A rig's boom lifts on an 80 mm cross pin held by the two sides of a swing link. This is one of those sides, and both are alike. From the pin's centre, the back face of the link's 25.4 mm web lies 150.4 mm behind. It stands between horizontal tongues, whose faces are 201 mm above and 713 mm below.

The levers that swing the link lie across the backs of both sides, and hook round one of them on its outside. There they reach 150 mm forward from the back face, at levels between 148 and 542 mm below the pin. Lifting and swinging together load each side with up to 530 kN fore and aft at the pin. The pin's flag needs an M10 screw 58 mm behind the pin's centre. The pin seats must line up across the finished link. The yearly need is 240.

Everything this plate joins is welded to it, so it is S355, profile-cut from 38.1 mm plate. The back edge runs straight for the full 914 mm between the tongues and lies flush with the web's back.

Round the pin I leave a 125 mm radius. At 530 kN the bearing pressure is 530,000 / (80 × 38.1) = 174 MPa, and the steel beside the hole sees 82 MPa. From the eye the front edge runs down to a corner 160 mm from the back, at 545 mm below the pin. That leaves every lever its full 150 mm of weld. Below it the plate narrows to 60 mm, where it only joins web and tongues.

Two 8.5 mm holes behind the pin hold the plate in a fixture on the boring mill. Bored to 80 mm there, the seats would not line up in the finished link: welding shifts them by more than the pin's 0.1 mm of play. So the plate is bored to 76 mm only, and both seats are line-bored to 80 mm in one setting after welding. The M10 hole for the flag lies on the same side.

The part in OpenSCAD (millimetres):

```openscad
// Swing cheek. X runs forward from the link's swing axis and Z up from the pin's level; the pin's centre is at x = 260.4.

$fn = 192;

T25 = 25.4;
T38 = 38.1;
PIVOT = 80;
PIVOT_ROUGH = 76;  // bored before welding; both seats are line-bored to PIVOT in the finished link
EYE_PIN = 60;
FLAG_REACH = 18;
LUG_REACH = 125;
FIXTURE_HOLE = 8.5;  // in each plate that is bored on the mill
TONGUES = [220, -770];
WEB_X = 110;
LIFT_X = WEB_X + T25 + LUG_REACH;
LEVER_HOOK = WEB_X + 150;

top = TONGUES[0] - T38 / 2;
bottom = TONGUES[1] + 1.5 * T38;

// A bored hole, with its two fixture holes on the side of this angle.
module bore(diameter, toward) {
    circle(d = diameter);
    rotate(toward)
        for (s = [-1, 1])
            translate([diameter / 2 + 30, s * 35])
                circle(d = FIXTURE_HOLE);
}

// The place of the flag's screw, from the pin's centre; pins under 60 have it where a pin of 60 does.
function flag_tip(diameter) = [max(diameter, EYE_PIN) / 2 + FLAG_REACH, 0];

// Beside the pin, on the side of this angle, the tapped hole for its flag.
module flag_hole(diameter, toward) {
    rotate(toward)
        translate(flag_tip(diameter))
            circle(d = 10);
}

module outline() {
    translate([WEB_X, bottom])
        square([60, top - bottom]);
    hull() {
        polygon([
            [WEB_X, top],
            [WEB_X, -590],
            [WEB_X + 60, -590],
            [LEVER_HOOK + 10, -545],
            [WEB_X + 60, top]
        ]);
        translate([LIFT_X, 0])
            circle(r = LUG_REACH);
    }
}

rotate([90, 0, 0])
    linear_extrude(height = T38, center = true)
        difference() {
            outline();
            translate([LIFT_X, 0]) {
                bore(PIVOT_ROUGH, 180);
                flag_hole(PIVOT, 180);
            }
        }
```
